- Covers a live brass bar (550 V DC) so that no finger can touch it, while its wires are clamped with the cover on. The test finger's tip has a 4 mm radius.
- Datum: panel face, below the bar's middle.
- Bar: 88 x 12.7 mm, from 16 to 31.9 mm high, on a loose spacer of the same outline. The cover must hold both down.
- Clamp screws from the front: seven M4 at X -37 to 23, pitch 10, heads 8 mm across, tops at 35.8 mm when clamped; one M8 set screw at X 35.5.
- Wires run 21.5 mm above the panel. At the M4 screws they enter from either long side, with collars that pass 7.5 mm; at the M8 from below only, 13 mm.
- Panel: M4 threads at X ±53.
- The next cover's axis is 29 mm away.
- 40,000 a year; flame-retardant.

A closed hood with holes only where a wire or a driver passes. It is moulded in flame-retardant glass-filled nylon, with 2 mm walls and a foot at each end for the M4 screws.

Depth gives the safety. The roof is at 45 mm, so the clamped screw heads lie 9.2 mm down their 7 mm driver holes, which the finger enters by 2.1 mm. The side walls' outer faces stand about 6 mm off the bar, and an empty 7.5 mm window admits 2.6 mm. The 13 mm window is safe only with its lead in: empty, it lets the 12 mm thick finger through to the bar, which must be dead whenever that lead is out. The driver holes are also smaller than the 8 mm heads, so a loose screw can't fall out. But one backed out as far as the roof can be touched, as the roof is only 2 mm thick: the bar must be dead while screws are undone, and every screw, in an empty way too, turned down again before it is live.

Inside, shallow pockets in the end walls locate bar and spacer. Above the bar the room is shorter, and its ends lap the bar by about 1.4 mm and hold it down.

At its foot the hood is about 26 mm wide, which leaves 3 mm to its neighbour. One slide forms all the wire windows.

CAD program (CadQuery, mm):

```python
"""Bar shroud. A closed hood, IPXXB: the bar lies 6 behind the windows and the screws 7 under the driver holes, which a test finger enters by less than 3. Only the 13 window needs its wire in it to keep the finger out."""

from math import radians, tan
import cadquery as cq

RIB_DRAFT = 0.6
STRINGS = 6
BAR_L, BAR_W, BAR_H, BAR_AXIS = 88, 12.7, 15.875, 6.5  # 1/2 x 5/8 inch bar
WAYS = [-37 + 10 * i for i in range(STRINGS + 1)]  # six strings, then the surge lead
MAIN_WAY = 35.5
WAY_WINDOW, MAIN_WINDOW, DRIVER_HOLE = 7.5, 13, 7  # the ferrules' collars pass the windows and butt on the bar
FERRULE_AXIS = BAR_AXIS - 1
SPACER_H = 16  # creepage from bar to panel
SHROUD_WALL, SHROUD_W, SHROUD_H, SHROUD_FIX, SHROUD_FOOT, SHROUD_LAP = 2, 25, 45, 53, 3, 1.5


def shroud_room(grow):
    """The room for screws and ferrules, and the lower channel whose ends hold the bar."""
    rooms = (BAR_L - 2 * SHROUD_LAP, SHROUD_W - 2 * SHROUD_WALL, SHROUD_H - SHROUD_WALL), (BAR_L + 0.4, BAR_W + 0.4, SPACER_H + BAR_H)
    room = cq.Workplane("XY")
    for length, width, height in rooms:
        spread = 2 * (grow + height * tan(radians(RIB_DRAFT)))
        outline = cq.Sketch().rect(length + spread, width + spread).vertices().fillet(0.9 + grow)
        block = cq.Workplane("XY").placeSketch(outline).extrude(height + grow, taper=RIB_DRAFT)
        room = room.add(block) if not room.vals() else room.union(block)
    return room.faces(">Z").edges().fillet(0.4 + 0.8 * grow)


def shroud_windows():
    """X and diameter of the wires' windows, and the Y at which each ends: the large one is in the lower wall only."""
    return [(x, WAY_WINDOW, SHROUD_W / 2 + 1) for x in WAYS] + [(MAIN_WAY, MAIN_WINDOW, 0)]


# feet
feet = (
    cq.Workplane("XY")
    .slot2D(2 * SHROUD_FIX + 11.5, 11.5)
    .extrude(SHROUD_FOOT, taper=1)
    .faces(">Z")
    .workplane(origin=(0, 0, 0))
    .rarray(2 * SHROUD_FIX, 1, 2, 1)
    .hole(4.5)
)

shroud = shroud_room(SHROUD_WALL).union(feet).cut(shroud_room(0))
for x, d, y in shroud_windows():
    window = cq.Workplane("XZ", origin=(x, y, SPACER_H + FERRULE_AXIS)).circle(d / 2).extrude(2 * SHROUD_W)
    driver = cq.Workplane("XY", origin=(x, 0, SHROUD_H)).circle(DRIVER_HOLE / 2).extrude(-2 * SHROUD_WALL)
    shroud = shroud.cut(window).cut(driver)

result = shroud
```
